The fixed axle of a motor roller must not turn in its side frame. The frame can have only round holes, so a separate part holds the axle.

Measured from the axle's centre:
- the axle end is a hexagon, 11 mm across flats, with its corners turned down to 12 mm;
- reaction torque 1.75 Nm, both ways;
- the frame has a 14 mm hole at the centre and 9 mm holes at 60 mm to each side, for M8 screws whose nuts have 17.9 mm flanges;
- the part lies on the frame's inner face, where the roller leaves exactly 3 mm;
- neighbouring rollers, 50 mm across, turn at 120 mm to each side, and goods pass 25 mm above the centre;
- a cable plug 10 mm across is threaded through beside nothing else, ahead of the axle.

Dry indoor air. 2,000 a year.

Flat 3 mm steel sheet fills the gap exactly and needs no bends. At 2,000 a year laser cutting suits it: the hexagon costs no more than a round hole, and there is no die to pay for. After cutting, the plate is tumbled to take off the burrs and zinc plated.

The hexagonal hole is 11.4 across flats. The axle slides in with 0.4 mm of play, and the 10 mm plug passes first. The two screws sit 120 mm apart, so each takes only 1.75 / 0.12 = 15 N. The sheet's edge in the hexagon sees about 160 N at each corner, which mild steel bears.

The outline is 146 × 36 with 5 mm corners. That puts 13 mm of plate beyond each screw's centre, enough to seat the nut's flange. The plate ends 22 mm short of the neighbouring rollers and 7 mm below the goods.

The part in FreeCAD (millimetres):

```python
"""Torque plate."""

import math

import FreeCAD as App
import Part
from FreeCAD import Vector

SCREW_HOLE = 9
PLATE_L, PLATE_H, PLATE_T, PLATE_R = 146, 36, 3, 5
PLATE_HOLES = 120
PLATE_HEX = 11.4  # roller frame hole for hexagon 11

plate = Part.makeBox(PLATE_L, PLATE_H, PLATE_T, Vector(-PLATE_L / 2, -PLATE_H / 2, 0))
corners = [e for e in plate.Edges if e.BoundBox.ZLength > PLATE_T / 2]
plate = plate.makeFillet(PLATE_R, corners)

hex_r = PLATE_HEX / 2 / math.cos(math.pi / 6)
points = [
    Vector(hex_r * math.cos(math.radians(a)), hex_r * math.sin(math.radians(a)), 0)
    for a in range(0, 360, 60)
]
hexagon = Part.Face(Part.makePolygon(points + [points[0]]))
plate = plate.cut(hexagon.extrude(Vector(0, 0, PLATE_T)))

for x in (-PLATE_HOLES / 2, PLATE_HOLES / 2):
    plate = plate.cut(Part.makeCylinder(SCREW_HOLE / 2, PLATE_T, Vector(x, 0, 0)))

result = plate
Part.show(result)
```
